- Closes the back of a robot joint over its electronics, and comes off for service. People work beside it and will knock it.
- Datum: where the joint's axis meets the housing's rim; plus outward.
- Housing: Ø91 outside, Ø86.75 inside at the datum's height, opening toward plus by 1.3° a side. Its rim slopes by 12°, highest at 0°.
- Three steel posts with M3 threads end at +12.1, 37 mm from the axis, at 60°, 180° and 300°. They are slender and should not take side blows.
- A foam ring, 3 mm thick and Ø91 outside, lies on the rim and seals at 2.2 mm, measured along the axis.
- Wires arch up to +15, about 18 mm from the axis toward 180°.
- On one cap in two, a pair of cable clips with flat 16 x 12 mm soles is stuck to the top.
- 6,000 a year.

At 6,000 a year a mould pays, and PC-ABS takes knocks well. The wall is mostly 2 mm. The sides lean in by 7° from the crown's tilted axis, so by 3° at 180° to 11° at 0° from the joint's, which frees the part from the tool, and the parting line follows the sloping rim.

The crown is flat, for the clips, and stands 18.5 mm above the datum. That leaves 16.5 mm inside at the axis, and 15.2 mm over the top of the wires' arch, which clears by only 0.2 mm. It leans by 4°, part of the way with the rim.

Three bosses land on the posts, so the posts set the height and the foam is always squeezed alike. The screws sit in recesses that open outward, so they need no slides in the mould. The cap's edge stops 1 mm above the housing, and a bead round it makes room for the foam's recess.

Three ribs, 1.2 mm thick, reach 3 mm into the housing with 0.15 mm of play. They are there to pass a side knock to the housing before the posts bend. A knock easily brings 100 N, and one rib may take the whole of it. With the housing's edge bearing 2.2 mm below its root, a rib only 2 mm deep would yield at 20 N (1.2 x 2² / 6 mm³ x 55 N/mm² / 2.2 mm). So below the foam's seat the ribs reach inward to a depth of 6 mm, which bears 180 N (1.2 x 6² / 6 mm³ x 55 N/mm² / 2.2 mm).

The model, in CadQuery:

```python
"""Large cap. z starts at the joint's output seam; the brief's datum lies at z = 100.5."""

import math
import cadquery as cq

CORE_DRAFT = 1.3
WALL = 3
RIM_SLOPE, CAP_TILT, CAP_CONE, CAP_WALL = 12, 4, 7, 2
BEAD = 1
BEAD_HEIGHT = 2.3
CAP_GAP = 1
GASKET_WIDTH = 2.2
GASKET_SEAT = 2.2
CAP_RIBS, CAP_RIB, CAP_RIB_INSET, CAP_RIB_DEPTH, CAP_PLAY = 3, 1.2, 8.6, 3, 0.15  # they centre a cap in its housing; the inset leaves them 6 deep under the foam's seat
CAP_RECESS, CAP_BOSS = 3.3, 4.7  # radii
CLEAR = {2.5: 2.9, 3: 3.4, 4: 4.5, 6: 6.6}
SHIELD = 3
SHIELD_HUB = 7
WINDING_AT = 1.5
BOARD_AT, BOARD, SLEEVE, SINK, MID_SPACER, COVER = 8, 1.6, 3, 3, 6, 1
SINK_AT = BOARD_AT + BOARD + SLEEVE
SINK_TOP = SINK_AT + SINK
COVER_AT = SINK_TOP + MID_SPACER
POSTS = (60, 180, 300)


class Large:
    """One size of joint. z runs from the output seam to the cap, and the side port looks along x. Round sizes are radii."""
    barrel = 45.5
    port_z = 61
    rim = 39.5  # middle of the sloping rim, over the port's axis
    crown = 58  # top of the cap, likewise
    corner = 8
    post = 37
    bulkhead = 28
    winding = 5
    stack = 18
    top_spacer = 25

    rim_z = port_z + rim
    stack_z = bulkhead + WINDING_AT + winding
    stack_end = stack_z + stack
    deck = stack_end + winding + 0.5 + SHIELD_HUB
    seat = deck - SHIELD
    boss_z = deck + COVER_AT + COVER + top_spacer


m = Large


def tan(degrees):
    return math.tan(math.radians(degrees))


def polar(radius, degrees):
    return (radius * math.cos(math.radians(degrees)), radius * math.sin(math.radians(degrees)))


def above_rim(lift):
    """All the room over the sloping rim, from so far above it."""
    plane = cq.Plane(origin=(0, 0, m.rim_z + lift), xDir=(1, 0, tan(RIM_SLOPE)), normal=(-tan(RIM_SLOPE), 0, 1))
    return cq.Workplane(plane).rect(200, 200).extrude(60)


def barrel_bore(z):
    return m.barrel - WALL + (z - m.seat) * tan(CORE_DRAFT)


def dome(inset, sweep=360):
    """The cap's crown, or the room under it; it leans a little with the rim."""
    side, high = m.barrel - 0.3 - inset, m.crown - m.rim - max(inset, -4 * inset)
    section = (
        cq.Sketch()
        .polygon([(0, -15), (side + 15 * tan(CAP_CONE), -15), (side - high * tan(CAP_CONE), high), (0, high), (0, -15)])
        .vertices(">(1,1,0)")
        .fillet(m.corner - inset)
        .reset()
    )
    return (
        cq.Workplane("XZ")
        .placeSketch(section)
        .revolve(sweep, (0, 0, 0), (0, 1, 0))
        .rotate((0, 0, 0), (0, 0, 1), 180 - sweep / 2)
        .rotate((0, 0, 0), (0, 1, 0), -CAP_TILT)
        .translate((0, 0, m.rim_z))
    )


def post_slots(z, radius, length, width):
    """Radial slots over the posts, which widen upward."""
    return (
        cq.Workplane("XY", origin=(0, 0, z))
        .polarArray(radius, POSTS[0], 360, len(POSTS))
        .slot2D(length, width)
        .extrude(12, taper=-2)
    )


def cap_skin():
    bead = (
        cq.Workplane(obj=cq.Solid.makeCone(m.barrel + BEAD + 0.3, m.barrel + BEAD - 0.3, 32))
        .translate((0, 0, m.rim_z - 16))
        .cut(above_rim(CAP_GAP + BEAD_HEIGHT))
        .faces(">Z")
        .edges()
        .fillet(0.7)
    )
    hole = cq.Solid.makeCone(CLEAR[3] / 2, CLEAR[3] / 2 + 0.05, CAP_WALL)
    holes = (
        cq.Workplane("XY", origin=(0, 0, m.boss_z))
        .pushPoints([polar(m.post, a) for a in POSTS])
        .eachpoint(lambda loc: hole.moved(loc), True)
    )
    return (
        dome(0)
        .union(dome(-0.4, 30))  # raised panel under the far screw
        .union(bead)
        .intersect(above_rim(CAP_GAP))
        .cut(post_slots(m.boss_z + CAP_WALL, m.post + 5, 10 + 2 * CAP_RECESS, 2 * CAP_RECESS))  # the screws' recesses open outward
        .cut(holes)
    )


def cap_hollow(wall):
    return (
        cq.Workplane("XY", origin=(0, 0, m.rim_z - 15))  # the gasket's recess
        .circle(m.barrel + 0.05)
        .extrude(30)
        .cut(above_rim(GASKET_SEAT))
        .union(dome(wall))
    )


def cap_room():
    # screw bosses, joined to the wall
    return cap_hollow(CAP_WALL).cut(post_slots(m.boss_z, m.post + 4, 8 + 2 * CAP_BOSS, 2 * CAP_BOSS))


def cap_rib(angle):
    """It reaches past the gasket into the housing's bore, and takes a knock off the posts"""
    back, top = m.barrel - CAP_RIB_INSET, m.port_z + m.crown + 3
    rim = m.rim_z + polar(m.barrel - GASKET_WIDTH, angle)[0] * tan(RIM_SLOPE)
    foot, seat, edge = rim - CAP_RIB_DEPTH, rim + GASKET_SEAT, barrel_bore(rim - CAP_RIB_DEPTH + 1) - CAP_PLAY
    side = (
        cq.Workplane("XZ")
        .polyline([(back + 0.3, foot), (edge - 0.6, foot), (edge, foot + 1), (edge + 0.05, seat - 0.25),
                   (m.barrel - 1, seat + 0.6), (m.barrel - 1, top), (back, top)])
        .close()
        .extrude(CAP_RIB, both=True)
    )
    return (
        cq.Workplane("XY", origin=(0, 0, foot))
        .rect(2 * m.barrel, CAP_RIB)
        .extrude(top - foot, taper=-0.6)
        .intersect(side)
        .rotate((0, 0, 0), (0, 0, 1), angle)
        .intersect(cap_hollow(CAP_WALL / 2))
    )


piece = cap_skin().cut(cap_room())
for angle in range(0, 360, 360 // CAP_RIBS):
    piece = piece.union(cap_rib(angle))

result = piece
```
